Wanted: the rigid lower half-shell of a dog ball that unscrews for charging. The datum is the ball's centre, z toward the upper pole.

- Outside, a glued foam cover with a hollow of radius 30 mm.
- Inside, a core turns about z. It sweeps radius 25, and stays within a sphere of radius 26.8. Below, its housing ends flat at z = -24; only the drive's 7.8 mm journal, to z = -24.3, and its square reach further.
- The core drives this shell by a 6 mm square, on the axis, with its tip at z = -28.8 and 4.3 mm of engagement.
- Above, a ring lands at z = -2.75. It has a seal bore of 58.25 mm from z = -1.35 to 0.9, then a 58 mm bore with one turn of right-hand thread, 1.1 mm high, pitch 2, starting at z = 2.0. From z = 7.3 the upper half closes in to a dome of radius 27.8.
- The seal is a 54 x 2 O-ring.

Loads: 300 N bites, 3 N m by hand, 22 mN m from the drive, and 480 N sideways from the square in a 1 m drop. Splashes must stay out. 60,000 a year; no rotating cores in the moulds.

Bites and drops call for a tough plastic, so this is injection-moulded PC with a 2.2 mm dome. The room inside has a radius of 27.8 mm, 1 mm clear of the core.

The neck carries a male thread, 57.5 mm across and 660 degrees long, which two slides can form. Both ends run in over 20 degrees. Below it, the O-ring groove has a floor of 55.1 mm, which stretches the ring 2 %; the 58.25 mm bore then squeezes it 20 %. The groove is 2.6 mm wide, so the rubber has room to spread. The upper ring lands on a flat ledge outside the seal.

The square socket is 6.15 mm across, which gives 0.15 mm of play, with a 0.3 mm lead-in. It stands in a boss with 2.2 mm walls, and its floor is closed, 1.8 mm thick, so no water enters at the pole. The boss ends at z = -24.5, 0.5 mm short of the core's housing. Six outside ribs key the foam cover.

The model, in FreeCAD:

```python
"""Lower liner."""

import FreeCAD as App
import Part
from FreeCAD import Vector
from math import radians, sin, sqrt, tan

BAND_H = 5.5
RIM_Z = BAND_H / 2
DRAFT = 0.5
LEAD_IN = 0.3
LINER_R, LINER_WALL = 30, 2.2
ROOM_R = LINER_R - LINER_WALL
THREAD_D = 57.5
THREAD_PITCH = 2
NECK_ARC = 660
THREAD_DEPTH, THREAD_PLAY, THREAD_ROOT, THREAD_FLANK, RUN_IN = 1.1, 0.25, 1.3, 20, 20  # the ends rise over RUN_IN degrees
NUT_Z = 2.0
NECK_R = THREAD_D / 2 - THREAD_DEPTH
THREAD_Z = NUT_Z + THREAD_ROOT - (THREAD_DEPTH + THREAD_PLAY) * tan(radians(THREAD_FLANK)) + 0.02  # drawn tight, flank on flank
NECK_BORE, NECK_TOP = 26.2, 7.4
LEDGE_Z, LEDGE_R = -4.6, 31.5  # underside and radius of the ledge; the upper ring lands on its top, at -RIM_Z
ORING_BORE, ORING_CORD, ORING_STRETCH, ORING_SQUEEZE = 54, 2, 0.02, 0.2  # O-ring 54 x 2
GLAND_Z = -2.35
GLAND_W = 2.6
GLAND_R = ORING_BORE / 2 * (1 + ORING_STRETCH)
SEAL_R = GLAND_R + ORING_CORD * (1 - ORING_STRETCH / 2) * (1 - ORING_SQUEEZE)
KEYS, KEY_FROM, KEY_TO, KEY_W, KEY_H = 6, 9, 18, 1.3, 1.0  # ribs that key each cover
SOCKET_Z = 24.5
SOCKET_FLOOR = 28.8
SOCKET_PLAY = 0.15
POLE_PAD_R, POLE_PAD_Z = 5.5, 30.6  # backs each socket
SQUARE = 6

ORIGIN, AXIS = Vector(0, 0, 0), Vector(0, 0, 1)


def at_height(r, z):
    """The point of a sphere's outline at height z."""
    return Vector(sqrt(r * r - z * z), 0, z)


def polyline(*points):
    """The edges of a line through these points (r, z) or vectors."""
    return Part.makePolygon([p if isinstance(p, Vector) else Vector(p[0], 0, p[1]) for p in points]).Edges


def arc(start, middle, end):
    return Part.Arc(start, middle, end).toShape()


def turn(edges):
    """The solid that a closed outline sweeps about Z."""
    return Part.Face(Part.Wire(edges)).revolve(ORIGIN, AXIS, 360)


def round_off(before, corner, after, r):
    """Start, middle and end of the fillet in a corner between two straight lines."""
    before, corner, after = [Vector(p[0], 0, p[1]) for p in (before, corner, after)]
    u, v = (before - corner).normalize(), (after - corner).normalize()
    half = u.getAngle(v) / 2
    reach = r / tan(half)
    return corner + u * reach, corner + (u + v).normalize() * (r / sin(half) - r), corner + v * reach


def slot(x, length, width, z):
    """A slot along X, centred at x."""
    a, r = (length - width) / 2, width / 2
    return Part.Wire([
        Part.LineSegment(Vector(x - a, -r, z), Vector(x + a, -r, z)).toShape(),
        arc(Vector(x + a, -r, z), Vector(x + a + r, 0, z), Vector(x + a, r, z)),
        Part.LineSegment(Vector(x + a, r, z), Vector(x - a, r, z)).toShape(),
        arc(Vector(x - a, r, z), Vector(x - a - r, 0, z), Vector(x - a, -r, z)),
    ])


def rounded_square(side, r, z):
    """A square about Z with rounded corners."""
    h, c = side / 2, side / 2 - r
    m = c + r * sqrt(0.5)
    edges = []
    for x, y in ((1, 0), (0, 1), (-1, 0), (0, -1)):
        a, b, mid, d = [Vector(u * x - v * y, u * y + v * x, z) for u, v in ((h, -c), (h, c), (m, m), (c, h))]
        edges += [Part.LineSegment(a, b).toShape(), arc(b, mid, d)]
    return Part.Wire(edges)


def liner_outside():
    """A liner's outer form with its key ribs."""
    r, blend = LINER_R, 0.8
    pad = Vector(POLE_PAD_R, 0, -POLE_PAD_Z)
    foot = Vector(pad.x + 1.5, 0, -at_height(r, pad.x + 1.5).x)
    corner = (NECK_BORE + LINER_WALL, LEDGE_Z)
    ledge = (LEDGE_R - 0.05, LEDGE_Z)
    rim_end = at_height(r, -11)
    under = round_off(ledge, corner, (rim_end.x, rim_end.z), blend)

    # fillet between the cone of the pad and the sphere
    slope = (foot - pad).normalize()
    out = Vector(slope.z, 0, -slope.x)
    start = foot + out * blend
    b = start.dot(slope)
    centre = start - slope * (b + sqrt(b * b + (r + blend) ** 2 - start.dot(start)))
    on_pad, on_sphere = centre - out * blend, centre * (r / (r + blend))
    middle = centre + (foot - centre).normalize() * blend

    form = turn(
        polyline(on_pad, pad, (0, -POLE_PAD_Z), (0, -RIM_Z), (LEDGE_R, -RIM_Z), ledge, under[0])
        + [arc(*under)]
        + polyline(under[2], rim_end)
        + [arc(rim_end, at_height(r, -21), on_sphere), arc(on_sphere, middle, on_pad)]
    )

    x, length, width = (KEY_FROM + KEY_TO) / 2, KEY_TO - KEY_FROM, KEY_W + 0.3
    taper = 2 * 10 * tan(radians(1))
    key = Part.makeLoft([slot(x, length, width, -21), slot(x, length - taper, width - taper, -31)], True, True)
    ball = Part.makeSphere(r + KEY_H, ORIGIN, AXIS, -90, 90, 360)
    keys = [key.rotated(ORIGIN, AXIS, 30 + i * 360 / KEYS).common(ball) for i in range(KEYS)]
    return form.multiFuse(keys)


def thread(root_r, way, z, arc):
    """The shell thread on a wall of radius root_r; way 1 stands out, -1 in. It starts on +x at height z, and both ends run in from the wall."""
    slope, foot, rise = tan(radians(THREAD_FLANK)), 0.3, THREAD_PITCH * arc / 360
    crest, base = THREAD_ROOT / 2 - THREAD_DEPTH * slope, THREAD_ROOT / 2 + foot * slope
    corners = [(-foot, -base), (THREAD_DEPTH, -crest), (THREAD_DEPTH, crest), (-foot, base), (-foot, -base)]
    section = Part.makePolygon([Vector(root_r + way * r, 0, h) for r, h in corners])
    ridge = Part.Wire(Part.makeHelix(THREAD_PITCH, rise, root_r).Edges).makePipeShell([section], True, True)
    ramp = [(-0.2, -1), (THREAD_DEPTH + 0.1, RUN_IN), (THREAD_DEPTH + 2, RUN_IN), (THREAD_DEPTH + 2, -1), (-0.2, -1)]
    for end, height, onward in ((0, 0, 1), (arc, rise, -1)):
        outline = [App.Rotation(AXIS, end + onward * a).multVec(Vector(root_r + way * r, 0, height - 1)) for r, a in ramp]
        ridge = ridge.cut(Part.Face(Part.makePolygon(outline)).extrude(Vector(0, 0, 2)))
    return ridge.translated(Vector(0, 0, z))


def make_lower_liner():
    gland_top, land_r = GLAND_Z + GLAND_W, SEAL_R - 0.25

    # O-ring groove and neck
    low = round_off((land_r, GLAND_Z - 0.05), (GLAND_R, GLAND_Z), (GLAND_R, gland_top), 0.3)
    high = round_off((GLAND_R, GLAND_Z), (GLAND_R, gland_top), (land_r, gland_top + 0.05), 0.3)
    neck = turn(
        polyline(high[2], (land_r, gland_top + 0.05), (land_r, gland_top + 0.55), (NECK_R, gland_top + 1.0),
                 (NECK_R, NECK_TOP - 0.2), (NECK_R - 0.2, NECK_TOP), (0, NECK_TOP), (0, -RIM_Z),
                 (land_r, -RIM_Z), (land_r, GLAND_Z - 0.05), low[0])
        + [arc(*low)]
        + polyline(low[2], high[0])
        + [arc(*high)]
    )
    liner = liner_outside().fuse(neck).fuse(thread(NECK_R, 1, THREAD_Z, NECK_ARC))

    # room of the core
    knee = Vector(NECK_BORE - 0.2, 0, -at_height(ROOM_R, NECK_BORE - 0.2).x)
    room = turn(
        polyline((0, -ROOM_R), (0, NECK_TOP), (NECK_BORE + 0.3, NECK_TOP), (NECK_BORE, NECK_TOP - 0.5), knee)
        + [arc(knee, at_height(ROOM_R, -20), Vector(0, 0, -ROOM_R))]
    )
    liner = liner.cut(room)

    # boss of the square socket
    depth = SOCKET_FLOOR - SOCKET_Z
    side = SQUARE + SOCKET_PLAY + 2 * LINER_WALL
    inset = depth * tan(radians(1))
    boss = Part.makeLoft([rounded_square(side, 2.5, -SOCKET_FLOOR),
                          rounded_square(side - 2 * inset, 2.5 - inset, -SOCKET_Z)], True, True)
    liner = liner.fuse(boss).removeSplitter()

    side = SQUARE + SOCKET_PLAY
    flare = depth * tan(radians(DRAFT))
    socket = Part.makeLoft([rounded_square(side, 0.6, -SOCKET_FLOOR),
                            rounded_square(side + 2 * flare, 0.6 + flare, -SOCKET_Z)], True, True)
    liner = liner.cut(socket)

    mouth = []
    for e in liner.Edges:
        c = e.CenterOfMass
        if abs(c.z + SOCKET_Z) < 0.01 and max(abs(c.x), abs(c.y)) < side / 2 + 0.5:
            mouth.append(e)
    liner = liner.makeChamfer(LEAD_IN, mouth)

    floor = [f for f in liner.Faces if isinstance(f.Surface, Part.Sphere) and abs(f.Surface.Radius - ROOM_R) < 0.01][0]
    return liner.makeFillet(0.8, [e for e in floor.Edges if all(v.Z < -SOCKET_Z for v in e.Vertexes)])


result = make_lower_liner()
Part.show(result)
```
